Design the vessel that holds a planter's water, 90 ml or more. Origin on the table, y rearward, z up.

- Two 3 mm spring contacts stand in it at (−13, 6) and (20.5, 6), flanges at z 44.5, at least 5 mm above the water; their wires leave dry.
- A pot comes down on the axis y 6: radius 26.6 at z 48, 29.5 at z 90. It must arrive centred.
- Surplus water leaves downward at (−7, −8.5), to z 2.
- The shell above has screw bosses at (±38, −9) and (±38, 17), z 79, and a 1.5 mm skirt at z 78.7 round x ±33.95, y −25.95 to 50.95.
- Base screws, 2 mm, enter at (±22, −9) and (±22, 21), z 5.
- A battery reaches y −22.9, up to z 40.5; a circuit board lies behind y 30.5, up to z 16.2.
- A screen module mounts at x ±30.3: screws at z 63, y −31; pins at z 69, y −29.
- A wiring harness 2 mm wide runs along y at (−35, 4), z 62, and a 0.8 mm antenna lead at (35, 4), z 62. The vessel holds both; they are pushed in from below.

One tool slide; 60,000 yearly.

No screw may pierce the vessel below the water line, so it is one ABS moulding with 1.6 mm walls and closed bosses for the base screws. The front wall leans 5° to leave the battery room, and a step at z 18 clears the circuit board.

A standpipe of 10 mm bore fixes the water at z 38.5, 6 mm under the contacts, which gives about 101 ml. The contacts stand on hollow towers, so their wires run down dry inside. Four ribs guide the pot with 0.7 mm of play at z 54 and 1.1 mm at its foot.

At the top a 3 mm flange has a groove 1.7 mm deep for a seal under the skirt. The screw lugs stand outside the flange, each on two gussets 8 mm deep, because the seal's force bends them. The front posts for the screen module use the one slide.

Two forks take the harness and the antenna lead, but as drawn they do not hold them: at z 62 the slots are 2.26 and 1.06 mm wide, 0.26 mm more than the leads, and they are open below. A dab of hot-melt must close each slot under its lead.

The part in CadQuery (millimetres):

```python
"""Tank."""

import math
import cadquery as cq

DRAFT = 1
RIB_DRAFT = 0.5
POT_Y = 6
SEAT_Z = 90
SEAT_R = 30
POT_FLOOR = 48
POT_TAPER = 4
TRACK_R = (13, 20.5)
PROBE_X = (-TRACK_R[0], TRACK_R[1])
TANK_HALF, TANK_FRONT, TANK_BACK, TANK_R = 32, -24, 49, (16, 26)
TANK_TOP, TANK_BOTTOM, TANK_WALL, TANK_LEAN = 79, 5, 1.6, 5
FLANGE_W, FLANGE_T, GROOVE, GROOVE_DEEP = 3.9, 3, (1, 2.9), 1.7
STEP_Y, STEP_Z = 29, 18
TOWER_TOP = 44.5
TOWER_D = 6
POGO_D = 3
TOWERS = [(x, POT_Y) for x in PROBE_X]
OVERFLOW_AT, OVERFLOW_Z, OVERFLOW_D, OVERFLOW_WALL, SPIGOT_D, SPIGOT_Z = (-7, -8.5), 38.5, 10, 1.3, 13.8, 2
GUIDES, GUIDE_PLAY, GUIDE_T, GUIDE_KNEE, GUIDE_TOP = ((-20, 34.5), (60, 45)), 0.7, 1, POT_FLOOR + 6, 75  # each pair: angle, and radius at which it runs out
FORK_X, FORK_Y, FORK_Z, FORK_DEEP, FORK_T, FORK_SLOTS = 35, 4, 58, 6, 1.4, (2.2, 1)  # for the harness at the left and the antenna's lead at the right
LEAD_WAYS, LEAD_WAY, LEAD_RIB = [(5, 3), (27, -1)], (6, 1.6), 1
TANK_LUGS = [(side * 38, y) for side in (-1, 1) for y in (-9, 17)]
GUSSET_T, GUSSET_H, GUSSET_PITCH = 1.1, 8, 5.8
BASE_SCREWS = [(side * 22, y) for side in (-1, 1) for y in (-9, 21)]
POST_X, POST_SCREW_Z, POST_PIN_Z, POST_PIN_D = 30.3, 63, 69, 2
PILOT = 1.6
CLEAR = 2.3
BOSS_D = 4.4
SCREEN_T = 2.5
SCREEN_Y, SCREEN_Z, SCREEN_LEAN = -36, 64.5, 18  # the screen's place and lean, which set where the posts end
GASKET_T = 0.5
PLATE_T = 1.4
PLATE_FRONT = -SCREEN_T - GASKET_T
PLATE_BACK = PLATE_FRONT - PLATE_T


def tan(degrees):
    return math.tan(math.radians(degrees))


def level(z):
    return cq.Workplane("XY", origin=(0, 0, z))


def upright(y):
    return cq.Workplane("XZ", origin=(0, y, 0))


def ruled_loft(outlines):
    return cq.Workplane(obj=cq.Solid.makeLoft([outline.val() for outline in outlines], True))


def tank_outline(grow, z=TANK_TOP):
    """The tank's inside at height z, made larger by grow."""
    side, front = (TANK_TOP - z) * tan(DRAFT), (TANK_TOP - z) * tan(TANK_LEAN)
    y0, y1 = TANK_FRONT + front - grow, TANK_BACK - side + grow
    outline = cq.Face.makePlane(y1 - y0, 2 * (TANK_HALF - side + grow), (0, (y0 + y1) / 2, z), (0, 0, 1))
    corners = [v for v in outline.Vertices() if v.toTuple()[1] < y0 + 0.1]
    outline = outline.fillet2D(TANK_R[0] - front + grow, corners)
    corners = [v for v in outline.Vertices() if v.toTuple()[1] > y1 - 0.1]
    outline = outline.fillet2D(TANK_R[1] - side + grow, corners)
    return level(z).newObject([outline.outerWire()]).toPending()


def tank_section(grow, z):
    """The tank's outline at height z, with its left side and the corner behind it as splines."""
    edges = [
        edge.transformGeometry(cq.Matrix()) if edge.Center().x < -10 and edge.Center().y > 0 else edge
        for edge in tank_outline(grow, z).val().Edges()
    ]
    return cq.Workplane(obj=cq.Wire.assembleEdges(edges))


POT_R = SEAT_R - 0.5


def pot_radius(z):
    return POT_R - (SEAT_Z - z) * tan(POT_TAPER)


def ear_faces(z):
    """Front and back, along y, of the screen module's mounting ear at height z."""
    y_of = lambda w, height: SCREEN_Y + (height - SCREEN_Z) * tan(SCREEN_LEAN) - w / math.cos(math.radians(SCREEN_LEAN))
    return round(y_of(PLATE_FRONT, z - 2.8), 1), round(y_of(PLATE_BACK, z + 2.8), 1)


def tank_form(grow):
    """The tank's inside, made larger by grow, with the step that clears the power board."""
    bottom = TANK_BOTTOM + TANK_WALL - grow
    step_y, step_z = STEP_Y - TANK_WALL + grow, STEP_Z + TANK_WALL - grow
    step = (
        cq.Workplane("YZ")
        .polyline([(step_y - step_z * tan(DRAFT), 0), (70, 0), (70, step_z), (step_y, step_z)])
        .close()
        .extrude(50, both=True)
        .edges(cq.selectors.NearestToPointSelector((0, step_y, step_z)))
        .fillet(2.4 - grow)
    )
    return (
        ruled_loft([tank_section(grow, z) for z in (bottom, TANK_TOP)])
        .cut(step)
        .faces("<Z")
        .edges()
        .chamfer(0.6 + 0.55 * grow)
    )


def pot_guides():
    """Four ribs that, with the front wall, centre the pot's foot before it comes near the spring contacts."""
    knee = pot_radius(GUIDE_KNEE) + GUIDE_PLAY
    guides = cq.Workplane()
    for angle, run_out in GUIDES:
        rib = ruled_loft([
            level(z)
            .center((edge + run_out + 3) / 2, POT_Y)
            .rect(run_out + 3 - edge, GUIDE_T + 2 * (GUIDE_TOP - z) * tan(RIB_DRAFT))
            for z, edge in ((TANK_BOTTOM, knee - (GUIDE_KNEE - TANK_BOTTOM) * tan(RIB_DRAFT)), (GUIDE_KNEE, knee), (GUIDE_TOP, run_out))
        ])
        for turn in (angle, 180 - angle):
            guides = guides.union(rib.rotate((0, POT_Y, 0), (0, POT_Y, 1), turn))
    return guides.intersect(tank_form(TANK_WALL / 4))


tank = tank_form(TANK_WALL)

# Flange with four lugs, each on two gussets that carry the seal's force
lugs = level(TANK_TOP).pushPoints([(x - math.copysign(2, x), y) for x, y in TANK_LUGS])
tank = (
    tank.union(tank_outline(FLANGE_W).extrude(-FLANGE_T))
    .union(lugs.slot2D(4 + BOSS_D + 0.4, BOSS_D + 0.4).extrude(-FLANGE_T))
    .union(lugs.rect(6, GUSSET_PITCH + GUSSET_T + 0.3).extrude(-FLANGE_T).edges("|Z").fillet(0.5))
)
for x, y in TANK_LUGS:
    for offset in (-GUSSET_PITCH / 2, GUSSET_PITCH / 2):
        tank = tank.union(ruled_loft([
            level(TANK_TOP - FLANGE_T - drop)
            .center(math.copysign((TANK_HALF - 2 + reach) / 2, x), y + offset)
            .rect(reach - TANK_HALF + 2, GUSSET_T - 2 * drop * tan(RIB_DRAFT))
            for drop, reach in ((0, abs(x) + 0.5), (GUSSET_H, TANK_HALF + 0.5))
        ]))

# Posts for the screen module: a screw boss and a pin on each side
for z, d in ((POST_SCREW_Z, BOSS_D), (POST_PIN_Z, POST_PIN_D + 1.6)):
    tank = tank.union(
        upright(-10)
        .pushPoints([(-POST_X, z), (POST_X, z)])
        .circle(d / 2 + 0.15)
        .extrude(-ear_faces(z)[1] - 10, taper=RIB_DRAFT)
    )
tank = tank.union(
    upright(ear_faces(POST_PIN_Z)[1])
    .pushPoints([(-POST_X, POST_PIN_Z), (POST_X, POST_PIN_Z)])
    .circle(POST_PIN_D / 2)
    .extrude(2.8, taper=2)
)

# A fork on each side, into which a lead is pushed from below
for side, slot in zip((-1, 1), FORK_SLOTS):
    tank = tank.union(
        level(TANK_TOP)
        .center(side * FORK_X, FORK_Y)
        .rect(slot + 3.6, FORK_T)
        .extrude(FORK_Z - TANK_TOP, taper=RIB_DRAFT)
    ).cut(
        level(FORK_Z)
        .center(side * FORK_X, FORK_Y)
        .rect(slot + 0.2, 2 * FORK_T)
        .extrude(FORK_DEEP, taper=DRAFT)
    )

# Channels under the floor for the contacts' leads
tank = tank.union(
    level(TANK_BOTTOM)
    .pushPoints([(x, y + side * (LEAD_WAY[1] + LEAD_RIB) / 2) for x, y in LEAD_WAYS for side in (-1, 1)])
    .rect(LEAD_WAY[0], LEAD_RIB)
    .extrude(-LEAD_RIB)
)

tank = tank.cut(tank_form(0)).union(pot_guides())
groove = tank_outline(GROOVE[1]).extrude(-GROOVE_DEEP).cut(tank_outline(GROOVE[0]).extrude(-GROOVE_DEEP))
tank = tank.cut(groove)

# Towers that carry the spring contacts above the water, hollow and dry inside
tower_h = TOWER_TOP - TANK_BOTTOM
tower_r = TOWER_D / 2 + tower_h * tan(DRAFT)
tank = (
    tank.union(level(TANK_BOTTOM).pushPoints(TOWERS).circle(tower_r).extrude(tower_h, taper=DRAFT))
    .cut(level(TANK_BOTTOM).pushPoints(TOWERS).circle(tower_r - 1.3).extrude(tower_h - 3, taper=DRAFT))
    .cut(level(TOWER_TOP).pushPoints(TOWERS).circle(POGO_D / 2 + 0.1).extrude(-3))
)

# Overflow: a standpipe, whose spigot leads through the lower shell's floor
rise = (OVERFLOW_Z - TANK_BOTTOM) * tan(DRAFT)
tank = (
    tank.union(
        level(TANK_BOTTOM)
        .center(*OVERFLOW_AT)
        .circle(OVERFLOW_D / 2 + OVERFLOW_WALL + rise)
        .extrude(OVERFLOW_Z - TANK_BOTTOM, taper=DRAFT)
    )
    .union(
        level(TANK_BOTTOM)
        .center(*OVERFLOW_AT)
        .circle(SPIGOT_D / 2)
        .extrude(SPIGOT_Z - TANK_BOTTOM, taper=DRAFT)
    )
    .edges("<Z")
    .chamfer(0.4)
    .cut(
        level(SPIGOT_Z)
        .center(*OVERFLOW_AT)
        .circle(OVERFLOW_D / 2 + (OVERFLOW_Z - SPIGOT_Z) * tan(DRAFT))
        .extrude(OVERFLOW_Z - SPIGOT_Z, taper=DRAFT)
    )
)

# Closed bosses for the base screws
tank = (
    tank.union(level(TANK_BOTTOM).pushPoints(BASE_SCREWS).circle(BOSS_D / 2 + 0.2).extrude(7, taper=DRAFT))
    .cut(level(TANK_BOTTOM).pushPoints(BASE_SCREWS).circle(PILOT / 2).extrude(5.4))
)

tank = tank.cut(level(TANK_TOP).pushPoints(TANK_LUGS).circle(CLEAR / 2).extrude(-FLANGE_T))
tank = tank.cut(
    upright(ear_faces(POST_SCREW_Z)[1])
    .pushPoints([(-POST_X, POST_SCREW_Z), (POST_X, POST_SCREW_Z)])
    .circle(PILOT / 2 + 0.03)
    .extrude(-9.5, taper=RIB_DRAFT)
)

result = tank
```
